A toy truck's lifting arm swings 80 degrees on a fixed steel shaft. Two of these, one at each side of the arm's foot, carry it.

- Shaft: 6 mm in diameter, smooth.
- Seat in the foot: 8.5 mm at its mouth, 13 mm deep, narrowing by 0.6 degrees a side. The mouth is flush with the foot's outer face, and the inner part is 0.05 mm tighter.
- The foot is 50 mm wide and stands between housing walls 52 mm apart. It should stay centred, with about 0.3 mm of side play in all, and not rub.
- The shaft is pushed in from outside at assembly.
- Normal load is some 50 N, with a 330 N shock when the truck hits a step.
- A stroke takes 3 s. No maintenance; dust.
- 100,000 a year.

Slow swinging under a light load, without care or oil, suits acetal on steel. It is moulded to shape.

The outside follows the seat: 8.5 mm, tapering 0.6 degrees over 13 mm. The taper releases it from the mould and makes it tighten as it is pressed home.

A flange, 11.5 mm across and 0.85 mm thick, lies in the 1 mm gap beside the foot. With one on each side, 0.3 mm of play remains and acetal, not the foot, touches the walls.

The bore is 6.1 mm and straight only from the flange to 4 mm deep, then opens slightly for the core. The straight part sits next to the wall that holds the shaft, where the load enters. The shock gives 330 / (6 x 4.3) = 13 MPa there, which acetal takes briefly. A 0.5 mm chamfer leads the shaft in.

The part in FreeCAD (millimetres):

```python
"""Hinge bush."""

from math import radians, tan

import FreeCAD as App
import Part
from FreeCAD import Vector

PIN_DRAFT = 0.6
SHAFT_D = 6
BUSH_D = 8.5
BUSH_L = 13
BUSH_LAND = 4
BUSH_FLANGE = (11.5, 0.85)


def peg(d, z0, z1, draft=PIN_DRAFT):
    """Round peg, d across at z0, that tapers toward z1."""
    h = z1 - z0
    if not draft:
        return Part.makeCylinder(d / 2, h, Vector(0, 0, z0))
    return Part.makeCone(d / 2, d / 2 - h * tan(radians(draft)), h, Vector(0, 0, z0))


flange, thick = BUSH_FLANGE
body = peg(flange, -thick, 0, 0).fuse(peg(BUSH_D, 0, BUSH_L))
body = body.cut(peg(SHAFT_D + 0.1, -thick, BUSH_LAND, 0))
body = body.cut(peg(SHAFT_D + 0.1, BUSH_LAND, BUSH_L, -PIN_DRAFT))
body = body.cut(peg(SHAFT_D + 1.1, -thick, 0.5 - thick, 45))

result = body.removeSplitter()
Part.show(result)
```
